One end of a winch drum sits on its motor's shaft. The other needs a fixed support that can be fitted, and removed, while the drum is in place between two walls.

Positions are from the drum's middle plane:
- The wall is 2 mm thick, its outer face at 42 mm. It has a 12.2 mm hole on the axis and 3.4 mm holes 10.5 mm above and below.
- The drum's ball bearing, 8 mm bore, occupies 5 to 10 mm. The drum's bore is 14 mm beyond it.
- Four 8 mm tool holes in the wall must stay open; the nearest are centred 13 mm sideways and 15 mm up or down from the axis.
- A snagged line pulls with 200 N across the axis; assume that it all lands on this bearing.

Outside the wall, 110 mm is free. 100 a year.

It has to go in from outside, so it is a stepped pin with a flange at its outer end, and every step fits through the 12.2 mm hole.

The flange is 30 mm across and 3 mm thick. The nearest tool hole's edge is √(13² + 15²) - 4 = 15.8 mm from the axis, so a 15 mm radius leaves it open. Two M3 screws hold the flange to the wall. A 12 mm spigot centres it there.

Inward it runs at 10 mm diameter to a shoulder for the bearing's inner ring, then to a journal turned to 7.99 mm at most. The ring's bore is 7.992 to 8 mm, so the journal slides, and fingers on the flange's rim push the axle in and draw it out with the drum in place. A light press fit, at 8.005 mm, would miss that need: the bearing is already in the drum, so its balls would take the force of pressing in and pulling out, and the flange lies flat on the wall with nothing for a puller to grip. The inner ring stands still under a pull from one side, and needs no press fit.

At the start of the 10 mm part the pull gives 200 N x 29.5 mm on 98 mm³, or 60 MPa. 7075 carries that easily and turns cleanly. All diameters are cut in one chucking, so the journal is true to the spigot.

The model, in FreeCAD:

```python
"""Drum axle. z = 0 is the drum's middle plane, the wall lies toward -z, and x is vertical in the winch."""

import FreeCAD as App
import Part
from FreeCAD import Vector

M3 = 3.4
DRUM_JOURNAL = 7.99 / 2  # at most: it slides in the bearing's inner ring, so that the axle comes out with the drum in place
AXLE_OUT = [(14.5, -45), (15, -44.5), (15, -42), (6, -42), (6, -38), (5, -37), (5, -10), (DRUM_JOURNAL, -10), (DRUM_JOURNAL, -5.4), (3.6, -5)]
AXLE_SCREW = 10.5
BOTH = (-1, 1)


def half_section(outside):
    """What a turned piece is revolved from."""
    points = [*outside, (0, outside[-1][1]), (0, outside[0][1]), outside[0]]
    return Part.Face(Part.makePolygon([Vector(x, 0, z) for x, z in points]))


def drill(shape, d, depth, *places):
    """Holes from each place down its -z."""
    return shape.cut([Part.makeCylinder(d / 2, depth, place - Vector(0, 0, depth)) for place in places])


axle = half_section(AXLE_OUT).revolve(Vector(0, 0, 0), Vector(0, 0, 1), 360)
axle = drill(axle, M3, 3, *[Vector(i * AXLE_SCREW, 0, AXLE_OUT[2][1]) for i in BOTH])

result = axle
Part.show(result)
```
